Please design the sheet for the wound core of a miniature brushless motor; we build 40,000 cores a year. Sheets are stacked to 2.8 mm and must hold together before coating and winding.

Take the motor's axis as datum, with +x towards the leads. The core slides on a 3.0 mm aluminium tube that has a flat at x = 1.4 mm, and it is bonded there. The flat must set its angle. Outside it turns a ring of twelve magnets with a 6.9 mm bore. The core carries nine coils, one centred on +x, each of eight turns of 0.18 mm wire over epoxy, 0.05 mm thick in the slots and 0.15 mm on the core's end faces. The wire is wound in through the gaps at the rim.

The field alternates at 5.5 kHz in use and 6.5 kHz at most, so iron loss counts: the whole motor can shed only about a watt.

At 5.5 kHz eddy currents dominate, and their loss grows with thickness squared. I choose 0.2 mm insulated electrical steel; 0.35 mm would lose about three times as much. A progressive die suits the quantity.

The rim is 6.5 mm across, leaving 0.2 mm of air to the magnets. Nine teeth, 0.55 mm wide, end in broad tips that gather flux, with 0.5 mm mouths for the wire. The slots' inner corners lie on a 3.8 mm circle with a straight floor between them, so at least 0.33 mm of iron remains round the bore. That is more than half a tooth's width, and half a tooth's flux is what it carries each way.

The 3.05 mm bore has a flat at 1.425 mm, which leaves room for the bond.

Three half-sheared pegs, 0.31 mm across and 0.1 mm high, press into 0.30 mm pits in the next sheet. They lie at the roots of every third tooth, clear of the flat.

CAD program (build123d, mm):

```python
"""Stator lamination. Nine teeth round a bore with a flat toward +x; each peg on top leaves a pit underneath."""

from math import asin, cos, degrees, radians, sin
from build123d import *

TUBE_D = 3
TUBE_FLAT = 1.4  # from the axis; it sets the core's angle to the leads
PRESS = 0.01  # interference on the diameter
TEETH = 9
STATOR_D = 6.5
STATOR_PLAY = 0.05  # on the tube, for the retaining compound
STATOR_BORE = TUBE_D + STATOR_PLAY
STATOR_FLAT = TUBE_FLAT + STATOR_PLAY / 2
SHEET = 0.2  # thin, as the field turns at 5.5 kHz
YOKE_D = 3.8
TOOTH_WIDTH = 0.55
TOOTH_TIP = 0.4
SLOT_MOUTH = 0.5
SLOT_ROUND = 0.15
INTERLOCKS = 3  # half-sheared pegs at the roots of the teeth, which lock each sheet into the next
INTERLOCK_D, INTERLOCK_HEIGHT, INTERLOCK_AT = 0.3, 0.1, 1.85
LOW = (Align.CENTER, Align.CENTER, Align.MIN)


def polar(radius, angle):
    return radius * cos(radians(angle)), radius * sin(radians(angle))


def slot_corners():
    """One winding slot with its mouth, centred on +x: each corner with its radius."""
    half, tip = 180 / TEETH, STATOR_D / 2 - TOOTH_TIP
    flank = [polar(radius, half - degrees(asin(TOOTH_WIDTH / 2 / radius))) for radius in (YOKE_D / 2, tip)]
    side = [(*flank[0], SLOT_ROUND), (*flank[1], SLOT_ROUND), (tip, SLOT_MOUTH / 2, 0), (STATOR_D / 2 + SHEET, SLOT_MOUTH / 2, 0)]
    return [(x, -y, radius) for x, y, radius in side] + side[::-1]


def stator_slot():
    with BuildSketch() as slot:
        Polygon(*[corner[:2] for corner in slot_corners()], align=None)
        fillet([slot.vertices().sort_by_distance((x, y))[0] for x, y, radius in slot_corners() if radius], SLOT_ROUND)
    return slot.sketch


def stator_bore():
    with BuildSketch() as bore:
        Circle(STATOR_BORE / 2)
        split(bisect_by=Plane.YZ.offset(STATOR_FLAT), keep=Keep.BOTTOM)
    return bore.sketch


def interlocks():
    """Where the pegs lie: under every third tooth, clear of the flat."""
    return PolarLocations(INTERLOCK_AT, INTERLOCKS, 360 / TEETH)


with BuildPart() as sheet:
    with BuildSketch():
        Circle(STATOR_D / 2)
        add(stator_bore(), mode=Mode.SUBTRACT)
        with PolarLocations(0, TEETH, 180 / TEETH):
            add(stator_slot(), mode=Mode.SUBTRACT)
    extrude(amount=SHEET)
    with interlocks():
        Cylinder((INTERLOCK_D + PRESS) / 2, SHEET + INTERLOCK_HEIGHT, align=LOW)
        Cylinder(INTERLOCK_D / 2, INTERLOCK_HEIGHT, align=LOW, mode=Mode.SUBTRACT)

result = sheet.part
```
